A round planetary gearbox has to stand above a housing lid, in line with a drive shaft that comes up through the lid. Design the support between them.

- Lid: 64 mm hole on the shaft axis; four M5 threads on 92 mm, the first at 0°.
- Gearbox: mounting face 32 mm above the lid; 40 mm pilot, 3 mm long; four M4 threads on 52 mm, the first at 45°. Its body grows to 82 mm across higher up.
- The gearbox's 30 mm output hangs 14 mm below its face.
- The shaft already has its own bearings, so the gearbox must be able to settle on it before it is fixed.
- Torque 6 N m. The outside is wiped down daily.
- Quantity: 40 a year.

The gearbox must follow the shaft, not the lid. So the lower spigot is 63.6 mm in the 64 mm hole: the pedestal can shift 0.2 mm any way, and its M5 holes allow that too. The screws are tightened once the gearbox has centred itself.

It is a round part with two flat faces, turned from 6061 bar, then drilled and anodised. A 10 mm roof holds the gearbox by its 40 mm pilot. The M4 screws come from below, before the pedestal goes on the lid, and the 60 mm room inside clears their heads by 0.5 mm. It also clears the hanging output.

The M5 heads sit deep in counterbores on 92 mm, outside the 82 mm gearbox body, so a long key reaches them from above. The body is 106 mm across with a 12 mm rounded top edge.

The model, in build123d:

```python
"""Pedestal."""

from math import cos, radians, sin
from build123d import *

CLEARANCE = {3: 3.4, 4: 4.5, 5: 5.5, 6: 6.6, 8: 9, 10: 11, 12: 13.5}
COUNTERBORE = {4: 8, 5: 10, 6: 11, 8: 15, 10: 18}
LEAD_IN = 0.5
SPIGOT = 3  # length of the pedestal's spigot in the lid's hole
LID_HOLE = 64
PEDESTAL, PEDESTAL_HEIGHT, PEDESTAL_EDGE, PEDESTAL_CIRCLE, PEDESTAL_SEAT, PEDESTAL_ROOF = 106, 32, 12, 92, 14, 10
PEDESTAL_FLOAT = 0.4  # its gearbox centres on the drive shaft before the screws are tightened
ROUND_PILOT = 40
ROUND_CIRCLE = 52
DOWN = (Align.CENTER, Align.CENTER, Align.MAX)


def polar(radius, angle):
    return radius * cos(radians(angle)), radius * sin(radians(angle))


def circle_of(diameter, count, start=0):
    return [polar(diameter / 2, start + 360 * k / count) for k in range(count)]


def outline(corners, plane=Plane.XY, circle=None):
    """A sketch through the corners, joined to a circle (centre, radius) if there is one."""
    with BuildSketch(plane) as sketch:
        Polygon(*[c[:2] for c in corners], align=None)
        for u, v, *edge in corners:
            if edge:
                corner = sketch.vertices().sort_by_distance((u, v, 0))[0]
                fillet(corner, edge[0]) if edge[0] > 0 else chamfer(corner, -edge[0])
        if circle:
            with Locations(circle[0]):
                Circle(circle[1])
    return sketch.sketch


def turned(section, mode=Mode.ADD):
    """Revolves corners (radius, z) about Z."""
    revolve(outline(section, Plane.XZ), Axis.Z, mode=mode)


def on(way, points):
    """Places for holes that start at the points, on a face that looks along way."""
    return Locations(*[Plane(origin=p, z_dir=way) for p in points])


def level(points, z, way=1):
    return on((0, 0, way), [(x, y, z) for x, y in points])


def drilled(d, depth):
    Cylinder(d / 2, depth, align=DOWN, mode=Mode.SUBTRACT)


def counterbored(size, depth, head_depth):
    drilled(CLEARANCE[size], depth)
    drilled(COUNTERBORE[size], head_depth)


PEDESTAL_HOLES = circle_of(PEDESTAL_CIRCLE, 4)
PEDESTAL_ROOM = LID_HOLE / 2 - 2
PEDESTAL_SECTION = [(PEDESTAL_ROOM, -SPIGOT), ((LID_HOLE - PEDESTAL_FLOAT) / 2, -SPIGOT, -LEAD_IN), ((LID_HOLE - PEDESTAL_FLOAT) / 2, 0), (PEDESTAL / 2, 0), (PEDESTAL / 2, PEDESTAL_HEIGHT, PEDESTAL_EDGE),
                    (ROUND_PILOT / 2, PEDESTAL_HEIGHT, -LEAD_IN), (ROUND_PILOT / 2, PEDESTAL_HEIGHT - PEDESTAL_ROOF), (PEDESTAL_ROOM, PEDESTAL_HEIGHT - PEDESTAL_ROOF)]
ROUND_HOLES = circle_of(ROUND_CIRCLE, 4, 45)

with BuildPart() as part:
    turned(PEDESTAL_SECTION)
    with level(PEDESTAL_HOLES, PEDESTAL_HEIGHT):
        counterbored(5, PEDESTAL_HEIGHT, PEDESTAL_HEIGHT - PEDESTAL_SEAT)
    with level(ROUND_HOLES, PEDESTAL_HEIGHT):
        drilled(CLEARANCE[4], PEDESTAL_ROOF)

result = part.part
```
